Foam chemicals return to their tank through an upright heat exchanger. This pipe takes the liquid from the exchanger's top toward the tank. A hose from its end goes on to the tank's lid.

- Start: a hole of 28.4 mm, 8 mm deep, in the crown of the exchanger's bonnet. Its inner edge, on the upright axis, is the datum.
- The tank's axis is 448 mm away. Its round lid, 460 mm across, has its top 8 mm above the datum. It must lift straight off once the hose is undone.
- The hose's other end is a union on the lid, 25 mm above the datum. The hose should reach it from above, without a kink.
- Liquid: polyol or isocyanate, up to 81 l/min, at about 4 bar.
- It must not rust inside, as the liquid is metered finely.

Two per machine, 12 a year.

The pipe has to rise, turn toward the tank and stop short of the lid. One bend does it, so I bend a single piece of stainless 304 tube, 28 x 3 mm, and weld it into the bonnet.

The tube's outside fits the hole with 0.4 mm to spare. Its 22 mm bore carries 81 l/min at 3.6 m/s.

It rises 260 mm before it runs level. The hose then starts about 235 mm above its union and can come down in an easy curve. The level end reaches 190 mm from the axis. The lid's edge is 218 mm away, so the lid lifts past it with 28 mm to spare.

The bend's middle radius is 90 mm, a little over three diameters, which a 3 mm wall takes without flattening much. It leaves 100 mm of straight tube at the end for the hose.

CAD program (build123d, mm):

```python
"""Cooler pipe."""

from build123d import *

PIPE, PIPE_R = (28, 3), 90
COOLER_PIPE_PATH = [(0, 0, 0), (0, 0, 260), (190, 0, 260)]  # a hose goes on over the lid, so that this lifts off


def bent_tube(path, d, wall, radius):
    with BuildPart() as piece:
        with BuildLine() as middle:
            FilletPolyline(*path, radius=radius)
        with BuildSketch(Plane(path[0], z_dir=Vector(path[1]) - Vector(path[0]))):
            Circle(d / 2)
            Circle(d / 2 - wall, mode=Mode.SUBTRACT)
        sweep(path=middle.wire())
    return piece.part


result = bent_tube(COOLER_PIPE_PATH, *PIPE, PIPE_R)
```
